- The undriven side of a yoke that tilts a camera head; a motor drives the other side.
- Datum: the tilt axis and the arm's inner face, which is 3.5 mm from a fixed housing.
- Bearing: a 688 (8 × 16 × 5 mm) on a fixed pin. Its inner end lies 1 mm from the arm's inner face. The pin's 13 mm head begins 6.5 mm from that face and is 5.5 mm high.
- The bearing's outer ring turns with the arm.
- Yoke bridge: a side face 36 mm wide, 43 to 55 mm above the axis, with two M4 threads 20 mm apart at 49 mm.
- Motion: −30° to +90°, slowly. A turntable lies 27.5 mm below the axis.
- Load: half of a 2 kg head, ten times that in a jolt.
- Outdoors. 30 a year.

A jolt brings only about 100 N, so the bearing decides the thickness. It needs a 1 mm lip to seat on, 5 mm for itself and some depth to shelter the pin's head: 8 mm in all.

The pocket is bored 7 mm deep from outside, to 15.99 mm. That grips the outer ring, which must turn with the arm. A 13 mm hole behind it leaves the lip and clears the inner ring. The pin's head sits 1.5 mm into the pocket, 0.5 mm off the bearing.

The arm is 36 mm wide to match the bridge, which leaves 10 mm of metal beside the pocket. Its lower end is rounded to about 18 mm from the axis, so it passes over the turntable with some 9 mm to spare. Two 4.5 mm holes take the bridge's screws.

The flat outline is laser-cut from 6061-T6 plate. Pocket and screw holes are then made together on the mill, which keeps the axis true to the holes. These still let the arm shift 0.25 mm either way on the bridge, so its screws are tightened only once the bearing sits on its pin.

The part in FreeCAD (millimetres):

```python
"""Yoke idle arm."""

import FreeCAD as App
import Part
from FreeCAD import Vector

CLEAR = {3: 3.4, 4: 4.5, 5: 5.5, 6: 6.6, 8: 9, 10: 11, 12: 13.5, 14: 15.5, 16: 17.5, 20: 22}  # ISO 273
BALL = {"6205": (25, 52, 15), "6004": (20, 42, 12), "688": (8, 16, 5)}  # ISO 15, all with two rubber seals: bore, outside, width
RING_GRIP = 0.01
YOKE_T = 8
YOKE_W = 36
YOKE_Z = (43, 55)
YOKE_SCREW = 10
IDLE_POCKET = 7


def pair(dx, dy, middle=(0, 0)):
    return [(middle[0] + s * dx, middle[1] + s * dy) for s in (-1, 1)]


def drill(piece, d, points, top=0, depth=None):
    """Holes through the piece, or down from the top to a depth."""
    for x, y in points:
        if depth:
            hole = Part.makeCylinder(d / 2, depth, Vector(x, y, top - depth))
        else:
            hole = Part.makeCylinder(d / 2, 4000, Vector(x, y, -2000))
        piece = piece.cut(hole)
    return piece


def round_corners(piece, radius, low, high):
    """Round the upright edges whose y lies between low and high."""
    edges = [e for e in piece.Edges
             if abs(e.CenterOfMass.z - YOKE_T / 2) < 0.01 and low < e.CenterOfMass.y < high]
    return piece.makeFillet(radius, edges)


def yoke_arm():
    half = YOKE_W / 2
    arm = Part.makeBox(YOKE_W, YOKE_Z[1] + half, YOKE_T, Vector(-half, -half, 0))
    arm = round_corners(arm, half - 1, -half - 1, -half + 1)
    arm = round_corners(arm, 3, YOKE_Z[1] - 1, YOKE_Z[1] + 1)
    return drill(arm, CLEAR[4], pair(YOKE_SCREW, 0, (0, sum(YOKE_Z) / 2)))


arm = yoke_arm()
arm = drill(arm, 13, [(0, 0)])
arm = drill(arm, BALL["688"][1] - RING_GRIP, [(0, 0)], YOKE_T, IDLE_POCKET)

result = arm
Part.show(result)
```
